- The nose of a mower's loose shell. A LiDAR looks out through it in infrared but must not be seen.
- Datum: ground, centreline, middle of the length; the nose is at -y, no further than -345.
- Hood above: 3.9 mm screws at (±70, -303) and (±118, -286), z about 112.5 and 115.4.
- LiDAR: ears at (±24, -302), top at z = 103, 2.9 mm screws; lenses at x = ±14, z = 93.
- Light guide: fills a slot 296 x 4 mm at z = 81; 3.9 mm screws at (±55, -321.5) and (±112, -308), seats at z = 82.9.
- Two rubber buffers, 20 x 11 mm, at x = ±92, z = 104.5 to 115.5, pushed forward from y = -296.25 with up to 330 N each.
- Dock: opening 192 mm wide below, up to z = 66.
- Fenders start at x = ±150 at the hem, z = 47, and lean out by 7°. Each has a lip 8 mm high that laps about 12 mm over the outside of the band's hem, and bears on it when the fender's nose takes a blow.
- 20,000 a year.

The LiDAR decides the material: polycarbonate with a dye that is black to the eye and passes infrared. So the whole band is the window, with no separate pane to seal. It is tough enough for the nose, too.

The wall is 3 mm. A flange turns in under the hood, with a lobe at each of the four screws; the first has a close pocket that locates the band. Bosses for LiDAR and light guide hang from the flange and wall, so all screws go in from below. Their pilot holes are 3.3 and 2.5 mm wide at the mouth, about 0.85 of the thread. Holes of 3.1 and 2.3 mm, 0.79 of it, would be too tight for polycarbonate, which cracks under lasting strain.

Each buffer has a pad 2.5 mm thick. Two ribs behind it lead the 330 N into the front wall and spare the flange.

The light slot nearly parts the band. Below it, a bar about 13 mm high over the dock's opening hangs on two ends, each some 6 mm wide. That is the weak spot, to be tested with blows low on the nose and on the fenders, whose lips bear on the hem below these ends. The slot's corners lie just there, and polycarbonate cracks from a notch, so they have a radius of 1 mm. A light guide with sharp corners wouldn't go in: its designer is asked to round the four corners of its plate by 1 mm too. A slide in the mould forms the slot.

The part in build123d (millimetres):

```python
"""Front band. Polycarbonate with a dye that is black to the eye and passes infrared: it is the LiDAR's window."""

import functools
import math
from build123d import *

WALL, THIN, DRAFT = 3, 2.5, 1  # large mouldings, small mouldings, degrees
PILOT, CLEAR, BOSS = 3.3, 4.4, 9  # for 3.9 thread-forming screws; polycarbonate needs wide pilots, 0.85 of the thread
SMALL_PILOT = 2.5  # for 2.9 thread-forming screws
SMALL_BOSS = 7
CUT = Mode.SUBTRACT
SHEER = [(-380, 101), (130, 189), (216, 184), (286, 142), (380, 131)]  # (y, z) of the joint between hood and skirts
SHEER_BENDS = (200, 50, 30)
SEAM = [(0, -324), (69, -319), (129, -298), (159, -266), (176, -230), (188, -180), (194, -105), (193, -40), (190, 20), (185, 110), (181, 176), (175, 228), (158, 280), (117, 314), (58, 324), (0, 326)]
LEDGE = [(0, -333), (70, -330), (134, -307), (166, -276), (183, -235), (194, -181), (199, -105), (197, -40), (195, 20), (192, 110), (187, 176), (180, 229), (163, 283), (120, 319), (59, 329), (0, 331)]
WAIST = [(0, -339), (70, -333), (134, -313), (171, -280), (187, -237), (196, -181), (201, -105), (199, -40), (197, 20), (194, 110), (189, 176), (182, 230), (165, 285), (122, 324), (60, 335), (0, 337)]
HEM = [(0, -340), (70, -335), (135, -320), (175, -285), (190, -239), (197, -181), (202, -105), (200, -40), (198, 20), (195, 110), (190, 176), (183, 230), (166, 286), (123, 326), (60, 338), (0, 340)]
LEDGE_DOWN = 6
LIGHT_Z, HEM_Z, FLANGE = 81, 47, 12  # light line, lower edge, and how far the skirts reach in under the hood
FENDER_X = 150
FENDER_LEAN = 7
JOINT_GAP = 0.5
DATUM_D = BOSS - 0.3
NOTCH_W, NOTCH_TOP_W, NOTCH_Z = 192, 176, 66
LIGHT_W = 296
LIGHT_H = 4
LIGHT_R = 1  # the slot's corners: polycarbonate cracks from a sharp one
GUIDE_TOP = LIGHT_Z + LIGHT_H / 2 - 0.1
BAND_SCREWS = [(70, -303), (118, -286), (-70, -303), (-118, -286)]
LIGHT_SCREWS = [(55, -321.5), (112, -308), (-55, -321.5), (-112, -308)]
SENSOR_Y = -302
SENSOR_Z = 103
LIDAR_EARS = (-24, 24)
SHELF_W, SHELF_Y = 208, -296
RIM_Z = 135
BUFFER = (20, 11, 2)
BUFFER_X = 92
BUFFER_Z = 104.5
BUFFER_PAD_Y = SHELF_Y - 0.25


def slope(degrees):
    return math.tan(math.radians(degrees))


def polygon(points, plane=Plane.XY):
    return Face(Wire.make_polygon([plane.from_local_coords(tuple(p)) for p in points]))


def rounded(w, l, r, z=0):
    """A rectangle at height z with round corners; r may be (front, rear)."""
    face = polygon([(-w / 2, -l / 2), (w / 2, -l / 2), (w / 2, l / 2), (-w / 2, l / 2)], Plane.XY.offset(z))
    for side, radius in zip((-1, 1), r if isinstance(r, tuple) else (r, r)):
        if radius:
            face = face.fillet_2d(radius, [v for v in face.vertices() if abs(abs(v.X) - w / 2) < 1e-6 and abs(v.Y - side * l / 2) < 1e-6])
    return face


def Peg(d, z0, z1, draft=DRAFT, mode=Mode.ADD):
    """A round boss, pin or hole: d across at z0, and wider by its draft toward z1."""
    plane, h = Plane((0, 0, z0), x_dir=(1, 0, 0), z_dir=(0, 0, z1 - z0)), abs(z1 - z0)
    return BasePartObject(Solid.make_cone(d / 2, d / 2 + h * slope(draft), h, plane) if draft else Solid.make_cylinder(d / 2, h, plane), mode=mode)


def Pilot(d, mouth, end):
    """A cored hole for a thread-forming screw: d across at its mouth, and narrower toward its end."""
    return Peg(d, mouth, end, -0.55, CUT)


def Block(w, l, r, z0, z1, draft=DRAFT, mode=Mode.ADD):
    """A pad, rib or pocket with round corners: w by l at z0, and wider by its draft toward z1."""
    more = abs(z1 - z0) * slope(draft)
    radii = tuple(k and k + more for k in (r if isinstance(r, tuple) else (r, r)))
    ends = rounded(w, l, r, z0), rounded(w + 2 * more, l + 2 * more, radii, z1)
    return BasePartObject(Solid.make_loft([e.outer_wire() for e in ends], ruled=True) if draft else Solid.extrude(ends[0], (0, 0, z1 - z0)), mode=mode)


def across(points, plane, length, bends=()):
    """A side or front view, with its inner corners rounded by bends, drawn out evenly to both sides."""
    face = polygon(points, plane)
    for point, radius in zip(points[1:], bends):
        if radius:
            face = face.fillet_2d(radius, [face.vertices().sort_by_distance(plane.from_local_coords(point))[0]])
    return Solid.extrude(face.translate(-plane.z_dir * length / 2), plane.z_dir * length)


@functools.cache
def under_sheer(up=0):
    return across([(y, z + up) for y, z in SHEER] + [(SHEER[-1][0], 0), (SHEER[0][0], 0)], Plane.YZ, 560, SHEER_BENDS)


@functools.cache
def sheer(y):
    return max(point.Z for point, _ in under_sheer().find_intersection_points(Axis((0, y, 400), (0, 0, -1))))


def fine(plan):
    """The same half plan through three times as many points, so that a ring follows the sheer."""
    steps = [math.dist(a, b) for a, b in zip(plan, plan[1:])]
    curve = ring(raised(plan, 0), steps, None).edges().sort_by(Axis.X)[-1].geom_adaptor()
    return [curve.Value(sum(steps[:k]) + step * t / 3).Coord()[:2] for k, step in enumerate(steps) for t in range(3)] + [plan[-1]]


def inset(plan, by):
    """A plan moved inward. One that starts on the centreline is a half, any other is closed."""
    half = abs(plan[0][0]) < 1e-6
    line = [(-plan[1][0], plan[1][1]), *plan, (-plan[-2][0], plan[-2][1])] if half else [plan[-1], *plan, plan[0]]
    normals = [Vector(a[1] - b[1], b[0] - a[0]).normalized() for a, b in zip(line, line[1:])]
    return [tuple(Vector(p) + (m + n) * (by / (1 + m.dot(n))))[:2] for p, m, n in zip(plan, normals, normals[1:])]


def raised(plan, z):
    return [Vector(x, y, z(x, y) if callable(z) else z) for x, y in plan]


def between(a, b, t):
    return [p + (q - p) * t for p, q in zip(a, b)]


def ring(points, steps, creases):
    """The wire through a ring of points: two mirrored halves, or from crease to crease."""
    if creases:
        points = [*points, points[0]]
        runs = [points[a : b + 1] for a, b in zip(creases, [*creases[1:], len(points) - 1])]
        return Wire([Edge.make_spline(run) if len(run) > 2 else Edge.make_line(*run) for run in runs])
    marks = [sum(steps[:k]) for k in range(len(points))]
    ends = [(points[1].X / steps[0], 0, 0), (-points[-2].X / steps[-1], 0, 0)]
    left = Edge.make_spline(points, ends, parameters=marks, scale=False)
    right = Edge.make_spline([Vector(-p.X, p.Y, p.Z) for p in points[::-1]], ends[::-1], parameters=[marks[-1] - m for m in marks[::-1]], scale=False)
    return Wire([left, right])


def hull(*bands, creases=None):
    """A solid lofted through bands of rings, with a crease where two bands meet, and run out straight below and above."""
    low, high = bands[0][0], bands[-1][-1]
    steps = [math.dist(tuple(a)[:2], tuple(b)[:2]) + math.dist(tuple(c)[:2], tuple(d)[:2]) for a, b, c, d in zip(low, low[1:], high, high[1:])]
    bands = [([Vector(p.X, p.Y, 10) for p in low], low), *bands, (high, [Vector(p.X, p.Y, 330) for p in high])]
    wires = [[ring(points, steps, creases) for points in band] for band in bands]
    sides = [face for band in wires for face in Shell.make_loft(band, ruled=len(band) == 2).faces()]
    return Solid(Shell([Face(wires[0][0]), *sides, Face(wires[-1][-1])])).fix()


def prism(plan):
    steps = [math.dist(a, b) for a, b in zip(plan, plan[1:])]
    return Solid.extrude(Face(ring(raised(plan, 10), steps, None)), (0, 0, 320))


@functools.cache
def skirt_hull(wall=0):
    hem, waist = raised(inset(fine(HEM), wall), HEM_Z), raised(inset(fine(WAIST), wall), LIGHT_Z)
    ledge = raised(inset(fine(LEDGE), wall), lambda x, y: sheer(y) - LEDGE_DOWN - wall / 2)
    top = raised(inset(fine(SEAM), 3 + 0.7 * wall), lambda x, y: sheer(y) + 3 - 0.7 * wall)
    return hull((between(hem, waist, -0.2), waist), (waist, ledge), (ledge, top))


@functools.cache
def skirt_body(wall=0):
    return skirt_hull(wall) & under_sheer(-wall)


def fender_side(shift=0):
    """All that lies outside the fender's inner face."""
    face = [(FENDER_X + shift + (z - HEM_Z) * slope(FENDER_LEAN), z) for z in (0, 150)]
    return across([*face, (face[1][0], 240), (260, 240), (260, 0)], Plane.XZ, 800)


def skirt_seat(place):
    """Where a boss of the hood stands on a skirt's flange."""
    return Location((*place, sheer(place[1]) - 1.8))


def skirt_shell(body, screws, shelf=False):
    """A skirt all round: its wall, the flange under the hood, and a lobe with a spot face at each screw. The first of them fits the hood's boss."""
    with BuildPart() as opening:
        add(prism(inset(SEAM, FLANGE)))
        with Locations(*screws):
            Peg(18, 0, 340, 0, CUT)
        if shelf:
            with Locations((0, SHELF_Y - 20)):
                Block(SHELF_W, 40, 0, 0, 340, 0, CUT)
    with BuildPart() as shell:
        add(body(0))
        add(body(WALL), mode=CUT)
        add(opening.part, mode=CUT)
        split(bisect_by=Plane.XY.offset(HEM_Z))
        with Locations(*map(skirt_seat, screws)):
            Peg(13, -WALL, 0.3)
            Peg(DATUM_D, 0, 6, 5, CUT)
            Peg(CLEAR, -WALL, 0, 0, CUT)
        with Locations(*map(skirt_seat, screws[1:])):
            Peg(BOSS + 0.6, 0, 6, 5, CUT)
    return shell.part


def posts_under(body, seats, d, pilot):
    """Cored bosses that hang from a wall down to the seats; body is the solid inside that wall's middle."""
    with BuildPart() as posts:
        with Locations(*seats):
            Peg(d, 0, 60, 0.5)
            Pilot(pilot, 0, 60)
        add(body, mode=Mode.INTERSECT)
    return posts.part


def light_slot(more=0):
    return Pos(0, -340, LIGHT_Z) * Solid.extrude(Plane.XZ.offset(-60) * rounded(LIGHT_W + 2 * more, LIGHT_H + 2 * more, LIGHT_R + more), (0, -120, 0))


def band_notch(more=0):
    half = [(NOTCH_W / 2 + more + 2, HEM_Z - 5), (NOTCH_TOP_W / 2 + more, NOTCH_Z + more)]
    return across(half + [(-x, z) for x, z in half[::-1]], Plane.XZ, 120, (3, 3)).translate((0, -340, 0))


ears = [(x, SENSOR_Y, SENSOR_Z) for x in LIDAR_EARS]
lights = [(x, y, GUIDE_TOP) for x, y in LIGHT_SCREWS]
side = fender_side(-JOINT_GAP)
with BuildPart(mode=Mode.PRIVATE) as pads:  # they carry the buffers, and their ribs lead the blow into the wall
    with Locations(*[(s * BUFFER_X, BUFFER_PAD_Y - THIN / 2) for s in (1, -1)]):
        Block(BUFFER[0] + 2, THIN, 0, BUFFER_Z - 0.5, RIM_Z, 0.5)
        with GridLocations(BUFFER[0] - 4, 0, 2, 1), Locations((0, -20)):
            Block(1.8, 40, 0, BUFFER_Z - 0.5, RIM_Z, 0.5)
    add(skirt_body(WALL / 2), mode=Mode.INTERSECT)
with BuildPart() as band:
    add(skirt_shell(skirt_body, BAND_SCREWS, shelf=True))
    split(bisect_by=Plane.XZ.offset(200))
    add([side, side.mirror(Plane.YZ)], mode=CUT)
    add([band_notch(), light_slot()], mode=CUT)
    add(pads.part)
    for seats, d, pilot in ((ears, SMALL_BOSS, SMALL_PILOT), (lights, BOSS, PILOT)):
        add(posts_under(skirt_body(WALL / 2), map(Location, seats), d - 0.5, pilot))

result = band.part
```
